Oil returns from a valve block to a small pump on the other side of the same rigid carriage.

Positions are x rearward, y across and z up, in mm, from the line's end in the valve fitting:
- The valve fitting takes a 6.35 mm line at 0, 0, 0, leaving rearward.
- The pump fitting takes it at 24, −477, −205, also from the rear.
- Two clamps hold it where it runs across, at −32, −135, 166 and −32, −335, 166.
- A third holds it where it runs vertically, at 84, −477, −30.

The pump gives 2.1 l/min. While the roll clamp opens, its cylinders (50 mm bore, 25 mm rod) send back 2.8 l/min through this line, which must flow at less than 3 m/s. The line must keep its shape when touched, and come off for repair. Indoor use, 120 a year.

Both ends sit on one rigid carriage, so nothing has to flex. A bent metal tube keeps its place between clamps and does not age as a hose would.

Seamless stainless steel 304 needs no coating that a fitting's ferrule would damage. The 6.35 mm outside diameter comes from the fittings. A 0.9 mm wall leaves a 4.55 mm bore, and 2.8 l/min flows through it at about 2.9 m/s, just within the limit.

The route uses only right angles: rearward from the valve, up, forward to the clamps' line, across, rearward again, down, and forward into the pump. That makes six bends, all of 16 mm centreline radius, so one bending tool makes the whole tube. The rise lies 58 mm behind the valve end. Straight lengths remain at both fittings and at all three clamps, where the tube must be round.

The part in build123d (millimetres):

```python
"""Return tube."""

from build123d import *

PACK_Y = -239
PACK_Z = -65
PACK_BACK = 18
PACK_PORTS = (24, -3)
VALVE_BACK = -6
VALVE_PORT_YS = (205, 235)
VALVE_FEED_Z = 140
OIL_D, OIL_WALL, OIL_BEND = 6.35, 0.9, 16
FITTING_L = 22
FITTING_SOCKET = 8
FEED_LINE_X, FEED_LINE_ZS, FEED_RISERS, FEED_DROPS = -24, (286, 306), (48, 66), (83, 92)
TUBE_END = FITTING_L - FITTING_SOCKET  # from a port's face to the end of its tube


def feed_line(k):
    far, near, z = VALVE_PORT_YS[k], PACK_Y + PACK_PORTS[k], FEED_LINE_ZS[k]
    return [(VALVE_BACK + TUBE_END, far, VALVE_FEED_Z), (FEED_RISERS[k], far, VALVE_FEED_Z), (FEED_RISERS[k], far, z), (FEED_LINE_X, far, z),
            (FEED_LINE_X, near, z), (FEED_DROPS[k], near, z), (FEED_DROPS[k], near, PACK_Z), (PACK_BACK + TUBE_END, near, PACK_Z)]


points = feed_line(1)
d = OIL_D
wall = OIL_WALL
radius = OIL_BEND

points = [Vector(p) - Vector(points[0]) for p in points]
with BuildPart() as part:
    with BuildLine() as path:
        FilletPolyline(*points, radius=radius)
    with BuildSketch(Plane(origin=points[0], z_dir=points[1])):
        Circle(d / 2)
        Circle(d / 2 - wall, mode=Mode.SUBTRACT)
    sweep(path=path.wire())

result = part.part
```
